Fitters top up a crane's hydraulic oil through an opening in the side of its sheet-steel cabinet. The opening needs a cover.

- The opening is 260 mm wide and 185 mm high, with 10 mm corner radii, in a flat vertical panel.
- The panel has four M5 threads at ±106 mm across and ±104.5 mm up from the opening's centre.
- The screws are knurled thumb screws with 20 mm heads and 10 mm of thread.
- It must come off without tools, and keep out splashes and fingers.
- It sees indoor use, knocks from passing trolleys, and removal about once a month.
- Make 20 a year.

Opened once a month, the cover doesn't earn hinges and a latch. A flat plate under the four thumb screws does the job and can be laid aside.

It is 2 mm DC01, laser cut and painted against rust. Being flat, it needs no bending.

The size follows from the screws. They sit 12 mm above and below the opening, so the plate laps 24 mm there: the screws lie in the middle of the lap, and their 20 mm heads stay 2 mm inside the edge. At the sides, where there are no screws, 12 mm of lap is enough to shed splashes. That makes 284 × 233 mm.

The holes are 5.5 mm, so the plate drops on easily over slightly scattered threads. Corners of 10 mm radius and tumbled edges keep it from cutting the hand that holds it.

The model, in build123d:

```python
"""Service door."""

from build123d import *

CLEAR = {3: 3.4, 4: 4.5, 5: 5.5, 6: 6.6, 8: 9, 10: 11, 12: 13.5, 16: 18, 20: 22}
SHEET = 2
DOOR = (260, 185)
DOOR_LAP = 24


def four(x, y):
    return [(x, y), (-x, y), (-x, -y), (x, -y)]


def drill(d, places, depth=None):
    with Locations(*places):
        Hole(d / 2, depth)


def rounded_block(size, radius, at=Plane.XY):
    with BuildPart() as body:
        with BuildSketch(at):
            RectangleRounded(*size[:2], radius)
        extrude(amount=size[2])
    return body.part


def door_screws():
    return four(DOOR[0] / 2 - DOOR_LAP, (DOOR[1] + DOOR_LAP) / 2)


with BuildPart() as door:
    add(rounded_block((DOOR[0] + DOOR_LAP, DOOR[1] + 2 * DOOR_LAP, SHEET), 10))
    drill(CLEAR[5], door_screws())

result = door.part
```
